Control gear on an upright plate must be shut off from cement dust by a cover, and this piece forms the cover's back and both sides, between two end pieces 252 mm apart. Measured from the plate's gear side and the cover's middle, devices stand 128 mm deep with leads out to 147, and cable openings in the plate reach 259 mm to each side; a foam ring, squeezed to 4 mm, lies from 274 to 282 mm out, and M4 standoffs of the same height sit 287 out and 90 above and below the middle. A panel socket for a 22.3 mm hole goes in the back, 160 to the right and 8 up, and an outer hood of 338.5 mm inside radius passes over everything, its axis 34.5 mm beyond the plate's gear side and 152 below the middle; 20 a year.

The leads ask for 147 mm of depth and the hood allows little more. I set the inside at 148, which leaves the upper rear edge about 5 mm from the hood. Inside width is 540 mm, 11 mm clear of each cable opening.

Nothing leans on the cover, so 1 mm aluminium is enough. It is laser cut and bent four times into a wide channel with a flange along each side. The end pieces are then welded on all round, because open corner seams would let dust in.

Each flange is 23 mm wide. The foam gets the flat part next to the bend, and the 4.5 mm screw holes lie outside it, so a screw hole cannot leak into the box. The flange rests on the standoffs, which fix the squeeze however hard the screws are tightened.

The part in CadQuery (millimetres):

```python
"""Rack lid. With its two ends it is welded all round into a tight pan, whose flange lies on a gasket.

X runs from the cover's back toward the plate, Y to the left, Z up. The plate's gear side is at X = 305.5, the cover's middle at Y = 0, Z = 582.
"""

import cadquery as cq

SIDES = (-1, 1)  # right, left

CLEAR = {3: 3.4, 4: 4.5, 5: 5.5, 6: 6.6, 8: 9}
BEND = 2
EYE_X = 320
BUTTON_HOLE = 22.3
TUBE = 25
HALF = TUBE / 2
RACK_T = 2
RACK_X = EYE_X - HALF - RACK_T
LID_T, LID_Y, LID_Z, LID_DEPTH, LID_FLANGE, LID_SCREW_AT = 1, 270, (456, 708), 148, 23, 17  # inside sizes; the flange and its screws from there
LID_GAP = 4
LID_X, LID_MIDDLE = RACK_X - LID_GAP, sum(LID_Z) / 2
HOOD_PLUG = (-160, 590)  # Y, Z
LID_SCREWS = [(side * (LID_Y + LID_SCREW_AT), LID_MIDDLE + s * 90) for side in SIDES for s in SIDES]  # Y, Z

rear, wing = RACK_X - LID_DEPTH, LID_Y + LID_FLANGE
back, side_y = rear - LID_T, LID_Y + LID_T  # outside of the pan
under = LID_X - LID_T  # back of the flange

lid = (
    cq.Workplane("XY", origin=(0, 0, LID_Z[0]))
    .polyline([
        (LID_X, -wing), (LID_X, -LID_Y), (rear, -LID_Y), (rear, LID_Y), (LID_X, LID_Y), (LID_X, wing),
        (under, wing), (under, side_y), (back, side_y), (back, -side_y), (under, -side_y), (under, -wing),
    ])
    .close()
    .extrude(LID_Z[1] - LID_Z[0])
)

# the bends, each with its inside radius first
for side in SIDES:
    for x, y, radius in [
        (rear, LID_Y, BEND),
        (back, side_y, BEND + LID_T),
        (under, side_y, BEND),
        (LID_X, LID_Y, BEND + LID_T),
    ]:
        corner = cq.selectors.NearestToPointSelector((x, side * y, LID_MIDDLE))
        lid = lid.edges("|Z").edges(corner).fillet(radius)

lid = (
    lid.copyWorkplane(cq.Workplane("YZ", origin=(LID_X, 0, 0)))
    .pushPoints(LID_SCREWS)
    .hole(CLEAR[4], 6)
)
lid = (
    lid.copyWorkplane(cq.Workplane("YZ", origin=(rear, 0, 0)))
    .pushPoints([HOOD_PLUG])
    .hole(BUTTON_HOLE, 6)
)

result = lid
```
